The user of a leg exoskeleton stands on this plate with the left shoe. The ankle joint is beside the foot, on its outer side. It ends in a round flange 34 mm across that rests on the plate, with four M4 threads facing down, 18 mm apart across the foot and 10 mm along it. With the flange's centre as datum, the middle of the heel lies about 60 mm inward and 20 mm back, and the ball of the foot about 45 mm inward and 160 mm forward. The shoe is strapped on at heel and ball. A pressure film and a rubber sole, 3.5 mm together, are glued flat underneath; they follow the shoe and end short of the flange. A user of 100 kg stands and walks on it with the floor beneath, and in the swing it carries a limp foot of 1.5 kg. Every millimetre of height lifts the user. 20 a year, indoors.

While the foot is flat, the weight goes straight through the plate to the floor. At push-off the heel lifts and the plate tips on its front edge, 44 mm ahead of the ball's middle. There the floor's 981 N bend it with 43 N m at most. Across the ball it is 88 mm wide less two strap slots of 3 mm, which gives 219 mm³ and 197 MPa; 7075-T6 yields at about 500.

The swing asks far less. A foot of 1.5 kg about 55 mm inward of the flange gives 0.8 N m. On 4 mm plate, 36 mm wide at the flange, that is 810 / 96 mm³ = 8 MPa. Four millimetres of 7075 therefore hold, with a factor of about two and a half left for knocks. They also leave room to sink the M4 heads from below, flush with the underside and 3.5 mm clear of the floor.

The outline follows the shoe: a 38 mm radius at the heel and 44 mm at the ball, joined by tangents, 259 mm long in all. A third round of 18 mm radius reaches out under the flange and covers its 17 mm. A 10 mm radius eases the inner corner where that ear meets the foot.

A single hole at heel and ball would not hold the straps: it lies under the middle of the shoe, and a strap led through it comes out below the sole, on the floor. So each place has two slots of 27 x 3 mm, long side along the foot, with 10 mm of plate between them. A 25 mm strap lies on the plate, dips under that bar and comes up on both sides of the shoe, which it lifts by its own thickness. Film and sole would cover the slots, so their designers are asked for a window of 30 x 20 mm round each pair, long side along the foot. A strap that passes a 3 mm slot then stays off the floor within their 3.5 mm. The plate is flat, so the laser cuts all of it and only the countersinks follow.

CAD program (FreeCAD, mm):

```python
"""Left footplate: X outward and Y rearward from the flange's centre, Z up from the plate's underside."""

from math import asin, degrees

import FreeCAD as App
import Part
from FreeCAD import Vector

CLEAR = {3: 3.4, 4: 4.5, 5: 5.5, 6: 6.6, 8: 9.0}
ANKLE_SCREWS = (18, 10)
HEEL, TOE, EAR_R = (61, 19, 38), (46, -158, 44), 18  # inward, rearward of the ankle; radius
FOOT_T = 4
STRAP_SLOT, STRAP_BAR = (27, 3), 10  # a strap dips under the bar between two slots


def four(dx, dy, x=0, y=0, z=0):
    return [Vector(x + i * dx / 2, y + j * dy / 2, z) for i in (1, -1) for j in (1, -1)]


def prism(edges, thickness):
    return Part.Face(Part.Wire(edges)).extrude(Vector(0, 0, thickness))


def line(start, end):
    return Part.LineSegment(start, end).toShape()


def arc(circle, start, end):
    """The arc of a circle from start anticlockwise to end."""
    x, y, radius = circle
    chord = end - start
    middle = Vector(x, y, 0) + Vector(chord.y, -chord.x, 0) * (radius / chord.Length)
    return Part.Arc(start, middle, end).toShape()


def countersink(places, d, depth):
    """Screw holes up from the underside, with their heads at the places."""
    tools = []
    for p in places:
        tools.append(Part.makeCylinder(CLEAR[d] / 2, depth, p))
        tools.append(Part.makeCone(1.12 * d, 0, 1.12 * d, p))  # ISO 10642 head
    return tools


def tangent(a, b):
    """The outer tangent from circle a to circle b, going anticlockwise round both."""
    run = Vector(b[0] - a[0], b[1] - a[1], 0)
    turn = App.Rotation(Vector(0, 0, 1), degrees(asin((a[2] - b[2]) / run.Length)) - 90)
    out = turn.multVec(run * (1 / run.Length))
    return [Vector(c[0], c[1], 0) + out * c[2] for c in (a, b)]


def strap_slot(x, y, thickness):
    length, width = STRAP_SLOT
    r, h = width / 2, (length - width) / 2
    a, b = Vector(x + r, y - h, 0), Vector(x + r, y + h, 0)
    c, d = Vector(x - r, y + h, 0), Vector(x - r, y - h, 0)
    return prism([line(a, b), arc((x, y + h, r), b, c), line(c, d), arc((x, y - h, r), d, a)], thickness)


def foot_layer(thickness):
    """The right foot from above, the ankle at the origin; turned over it is the left one."""
    ear = (0, 0, EAR_R)
    outer = tangent(TOE, HEEL)
    rear = tangent(HEEL, ear)
    front = tangent(ear, HEEL)
    inner = tangent(HEEL, TOE)

    # the ear's front edge meets the side of the foot
    u, v = front[1] - front[0], inner[1] - inner[0]
    corner = front[0] + u * ((inner[0] - front[0]).cross(v).z / u.cross(v).z)

    return prism([
        arc(TOE, inner[1], outer[0]),
        line(outer[0], outer[1]),
        arc(HEEL, outer[1], rear[0]),
        line(rear[0], rear[1]),
        arc(ear, rear[1], front[0]),
        line(front[0], corner),
        line(corner, inner[1]),
    ], thickness)


def make_right_footplate():
    plate = foot_layer(FOOT_T)
    upright = [e for e in plate.Edges if e.BoundBox.ZLength > FOOT_T / 2]
    near = Vector(EAR_R, -EAR_R, FOOT_T / 2)
    plate = plate.makeFillet(10, [min(upright, key=lambda e: e.CenterOfMass.distanceToPoint(near))])

    slots = [strap_slot(x + s * (STRAP_BAR + STRAP_SLOT[1]) / 2, y, FOOT_T)
             for x, y, _ in (HEEL, TOE) for s in (1, -1)]
    for tool in slots + countersink(four(*ANKLE_SCREWS), 4, FOOT_T):
        plate = plate.cut(tool)
    return plate


result = make_right_footplate().mirror(Vector(0, 0, 0), Vector(1, 0, 0))
Part.show(result)
```
